The shortest tuning slide on our horn ends in a tight U that turns the air back. The U is to be built from two equal pieces, and you are designing that piece. The slide's legs are parallel, 24 mm between centres, in tube of 14.3 mm outside and 13.5 mm bore. Each leg ends in a sleeve of 14.36 mm bore that leaves 5 mm for the U's end. The passage should stay close to the legs' bore all the way round. A small knob will be soldered on top of the U for pulling the slide out. Damp breath at up to 10 kPa runs through it. We need 600 pieces a year, and the outside is to be silver-coloured.

With legs 24 mm apart, the U's centre line has a radius of only 12 mm, less than the tube's own diameter. Bending tube that tightly would stretch the outer wall by 7.15 / 12 = 60 per cent and crumple the inner one. So I split the U along the plane of its bend and press each half as an open trough in 0.5 mm C260 brass.

The trough is a half round, 7.15 mm in outside radius, which gives a 13.3 mm bore when two are welded edge to edge. The shape is symmetrical, so the second half is the same piece turned over, and one press tool makes both.

Each leg of the trough runs straight for 4.85 mm. That fills the sleeve and leaves 0.15 mm at the end, so the U never bottoms before it is square. The welded U is silver plated.

CAD program (CadQuery, mm):

```python
"""Narrow crook half."""

import cadquery as cq

BUTT = 0.15
TUBE = 14.3
LAP = 5
LEG = 12
CROOK_T = 0.5
CROOK_AT = 2 * LAP

radius = LEG
at = CROOK_AT
outer = TUBE / 2
inner = outer - CROOK_T

crook_line = (
    cq.Workplane("XY")
    .moveTo(-radius, LAP + BUTT)
    .lineTo(-radius, at)
    .threePointArc((0, at + radius), (radius, at))
    .lineTo(radius, LAP + BUTT)
)

result = (
    cq.Workplane("XZ", origin=(-radius, LAP + BUTT, 0))
    .moveTo(outer, 0)
    .threePointArc((0, outer), (-outer, 0))
    .lineTo(-inner, 0)
    .threePointArc((0, inner), (inner, 0))
    .close()
    .sweep(crook_line)
)
```
